- Closes the underside of a camera quadcopter against dust and grass, and comes off downward with the legs in place.
- Datum: rotor centre on the frame's flat underside, +y to the nose, mm; points repeat at -x.
- Rim follows (9,417), (34,409), (44.5,399), (110,14), (100,-72), (74.5,-252), (70.5,-296). A separate panel closes the tail.
- Legs 33 wide at y=206 and -167 leave the frame at x=69 and lean outward; feet are 35 across at x=115.
- Gimbal post 35 wide at y=260 to 284, cables at y=252. The gimbal is removed first.
- Range sensor at (0,140), 29 deep, looks down through 28 x 13.
- Aerials 10 across at (62,-15) and (0,206).
- M3 screws reached from below: (39.3,392), (58.4,280), (99.4,39), (97.4,-40). Each clamps a nylon boss, 12 long and 13 deep, that is glued inside the skirt. An ear glued to the skirt's outside at y=-228 to -252 takes one more at (84.5,-245.5).
- The camera swings to 33 below the frame ahead of y=310.
- Load: its own weight at 20 g, and downwash. 60 a year.

At 60 a year a shell over 700 mm long doesn't repay an injection mould, so I vacuum form it from ABS over one tool, rout the openings and paint it. The wall is 1.2 mm.

Forming asks for draft. The skirt leans in 5 mm over its 16 mm height along the body, the nose has 4° and then a bevel, and flat facets stiffen the skin. The deepest part is 30 mm: enough for the sensor, and clear of the swinging camera.

The leg notches are 38 mm wide and run out through the skirt, so the shell drops past legs and feet. The post and its cables get a 45 x 50 window, the sensor 32 x 18, and each aerial a 14 mm hole. Openings of 7 mm let a key and the screw heads through. The trimmed rim stops 0.15 mm short of the frame, so it doesn't rub.

CAD program (CadQuery, mm):

```python
"""Belly cover, drawn upside down: z = 0 is the frame's underside, and +z points to the ground."""

import math
import cadquery as cq

NOSE = [(9, 417), (34, 409)]
RIM = [(44.5, 399), (110, 14), (100, -72), (74.5, -252), (70.5, -296)]  # right edge of the body, nose to tail
Y_TRUSS, Y_TAIL = RIM[3][1], RIM[4][1]
RIM_INSET = 6.3  # screws from the body's edge
Y_COVER_SCREWS = [392, 280, 39, -40]
COVER_WALL, SKIRT_H, SKIRT_LEAN, CREASE_R, NOSE_DRAFT = 1.2, 16, 5, 3, 4
NOSE_KNEE = 21
RIM_GAP = 0.15
BELLY = [(425, SKIRT_LEAN, (29, 425, 23), (18, 425, 26)),
         (250, SKIRT_LEAN, (46, 250, 27), (28, 250, 30)),
         (14, SKIRT_LEAN, (72, 14, 27), (40, 14, 30)),
         (-72, SKIRT_LEAN, (66, -72, 27), (40, -72, 30)),
         (Y_TRUSS, SKIRT_LEAN, (54, Y_TRUSS, 24), (34, Y_TRUSS, 27)),
         (Y_TAIL, 1, (56, Y_TAIL, 21), (34, Y_TAIL, 23))]
SCREW_WELL = 7
Y_LEGS = (206, -167)
LEG_TOP_W = 33
LEG_X = 69
RANGEFINDER = ((36, 20, 22), (0, 140), (28, 0))
WHIPS = {"telemetry": ((62, -15), 125), "control": ((-62, -15), 105), "video": ((0, 206), 85)}
WHIP_HOLE = 14
BELLY_WINDOW = (0, 269, 45, 50)


def rim_x(y):
    """Half the body's width at y."""
    (x0, y0), (x1, y1) = next((pair for pair in zip(RIM, RIM[1:]) if y >= pair[1][1]), RIM[-2:])
    return x0 + (x1 - x0) * (y - y0) / (y1 - y0)


def rim_angle(y):
    """How far the right edge's outward normal is turned from +x at y."""
    return math.degrees(math.atan((rim_x(y - 0.5) - rim_x(y + 0.5))))


def inside_rim(y, inset=RIM_INSET):
    return rim_x(y) - inset / math.cos(math.radians(rim_angle(y))), y


def flipped(points):
    return [(-x, y) for x, y in points]


def both(points):
    return [*points, *flipped(points)]


def around(half):
    """A closed outline from its right half."""
    return [*half, *flipped(half)[::-1]]


def set_in(points, by):
    """An open line that runs clockwise round a shape, moved into the shape."""
    ways = [(cq.Vector(b) - cq.Vector(a)).normalized() for a, b in zip(points, points[1:])]
    normals = [cq.Vector(w.y, -w.x) for w in (ways[0], *ways, ways[-1])]
    return [(cq.Vector(p) + (a + b) * (by / (1 + a.dot(b)))).toTuple()[:2]
            for p, a, b in zip(points, normals, normals[1:])]


COVER_SCREWS = both([inside_rim(y) for y in Y_COVER_SCREWS])


def cover_section(station, wall, drop):
    """One section of a cover, wall inside its skin, with the skirt carried on by drop below the rim."""
    y, lean, deck, spine = station
    foot = (rim_x(y) + lean * drop / SKIRT_H, -drop)
    line = set_in([(0, spine[2]), (spine[0], spine[2]), (deck[0], deck[2]), (rim_x(y) - lean, SKIRT_H), foot], wall)[1:]
    top, edge, skirt, rim = (cq.Vector(x, at, z) for (x, z), at in zip(line, (spine[1], deck[1], y, y)))
    rim = rim + (rim - skirt) * ((rim.z + drop) / (skirt.z - rim.z))
    reach = CREASE_R - wall / 2
    right = [rim, skirt, edge + (skirt - edge).normalized() * reach, edge, edge + (top - edge).normalized() * reach, top]
    p = [*right, *(cq.Vector(-q.x, q.y, q.z) for q in right[::-1])]
    runs = [(0, 1), (1, 2), (2, 3, 4), (4, 5), (5, 6), (6, 7), (7, 8, 9), (9, 10), (10, 11), (11, 0)]
    return cq.Wire.assembleEdges([
        cq.Edge.makeLine(p[run[0]], p[run[1]]) if len(run) == 2 else cq.Edge.makeBezier([p[k] for k in run])
        for run in runs
    ])


def cover_body(stations, wall=0, drop=-RIM_GAP):
    """The solid within a cover's skin, or within its wall."""
    body = cq.Solid.makeLoft([cover_section(s, wall, drop) for s in stations], True)
    corner, root = cq.Vector(NOSE[1]), cq.Vector(RIM[0])
    front = [(0, NOSE[0][1]), *NOSE, (root + (root - corner)).toTuple()[:2]]
    knee = NOSE_KNEE - 0.4 * wall
    outlines = []
    for z in (-drop - 1, knee, knee + 15):
        line = set_in(front, wall + min(z, knee) * math.tan(math.radians(NOSE_DRAFT)) + max(0, z - knee))[1:]
        points = [cq.Vector(x, y, z) for x, y in around([*line, (70, 450)])]
        outlines.append(cq.Wire.makePolygon(points, close=True))
    return cq.Workplane(obj=body).cut(cq.Workplane(obj=cq.Solid.makeLoft(outlines, True)))


def cover_room(stations, drop=1, past=1):
    """What a cover encloses, carried on below its rim and past its open tail."""
    y, lean, deck, spine = stations[-1]
    beyond = (y - past, lean, (deck[0], y - past, deck[2]), (spine[0], y - past, spine[2]))
    return cover_body([*stations, beyond], COVER_WALL, drop)


def belly_openings():
    """Notches for the legs, and windows for the gimbal, the rangefinder and the link antennas."""
    return (
        cq.Workplane("XY")
        .pushPoints(both([(LEG_X + 22, y) for y in Y_LEGS]))
        .rect(60, LEG_TOP_W + 5)
        .pushPoints([BELLY_WINDOW[:2]])
        .rect(*BELLY_WINDOW[2:])
        .pushPoints([RANGEFINDER[1]])
        .rect(32, 18)
        .extrude(50)
        .edges("|Z")
        .fillet(5)
        .pushPoints([place for place, _ in WHIPS.values()])
        .circle(WHIP_HOLE / 2)
        .extrude(50)
    )


def make_belly():
    screw_wells = cq.Workplane("XY").pushPoints(COVER_SCREWS).circle(SCREW_WELL / 2).extrude(60)
    return cover_body(BELLY).cut(cover_room(BELLY)).cut(screw_wells).cut(belly_openings())


result = make_belly()
```
